This is one side wall of a robot's lower arm, a welded box between two round joints. Positions are from the shoulder axis, along the arm.

- Shoulder barrel: Ø280, at 0.
- Elbow barrel: Ø305, at 1,250 mm. Both pass through the wall's plane and are welded to it.
- Box: 250 mm deep and 150 mm wide outside. The front and back walls are 5 mm thick and stand between the sides, flush with their long edges.
- The opposite side wall is 5 mm thick.
- Bending in the wall's plane, at the shoulder: 9,650 N m in every cycle, 12,250 N m at the drive's peak.
- Painted, indoors.
- 200 a year.

Bending in its own plane is what a flat wall does best, so this is a plain laser-cut plate of S355, without folds or holes.

At 5 mm the complete box has a section modulus of about 272,000 mm³, and each cycle's moment gives 9,650 / 272 = 35 MPa; the drive's peak gives 45. That is low for the steel, but the welds at the barrels are loaded in every cycle and set the limit.

The plate is 250 mm wide. Its ends are hollowed to radii of 140.1 and 152.6 mm, which leaves 0.1 mm round each barrel for the welding jig. Carried out to the full width, the hollows would end in sharp points that burn away under the arc. The ends are therefore cut square at 71 and 1,157 mm, with a blunt land of about 4 mm at each corner.

The part in FreeCAD (millimetres):

```python
"""Lower arm near side."""

from math import ceil, sqrt

import FreeCAD as App
import Part
from FreeCAD import Vector

LOWER_L = 1250
WELD_GAP = 0.1  # cut edges are dressed to fit in the welding jig; beads and bevels are left out
LOWER_H = 250
LOWER_WALL = 5
COPE_LAND = 4
BARREL_D = 280
HEAD_D = 305


def cope(diameter, height):
    """How far from a barrel's axis a plate begins that meets it at this height."""
    return ceil(10 * sqrt((diameter / 2) ** 2 - height ** 2)) / 10


tip = LOWER_H / 2 - COPE_LAND
x0, x1 = ceil(cope(BARREL_D, tip)), LOWER_L - ceil(cope(HEAD_D, tip))

plate = Part.makeBox(x1 - x0, LOWER_H, LOWER_WALL, Vector(x0, -LOWER_H / 2, 0))

# The barrel is turned to keep its seam outside the plate
barrel = Part.makeCylinder(BARREL_D / 2 + WELD_GAP, LOWER_WALL)
barrel = barrel.rotated(Vector(0, 0, 0), Vector(0, 0, 1), 180)
head = Part.makeCylinder(HEAD_D / 2 + WELD_GAP, LOWER_WALL, Vector(LOWER_L, 0, 0))

result = plate.cut(barrel).cut(head).removeSplitter()
Part.show(result)
```
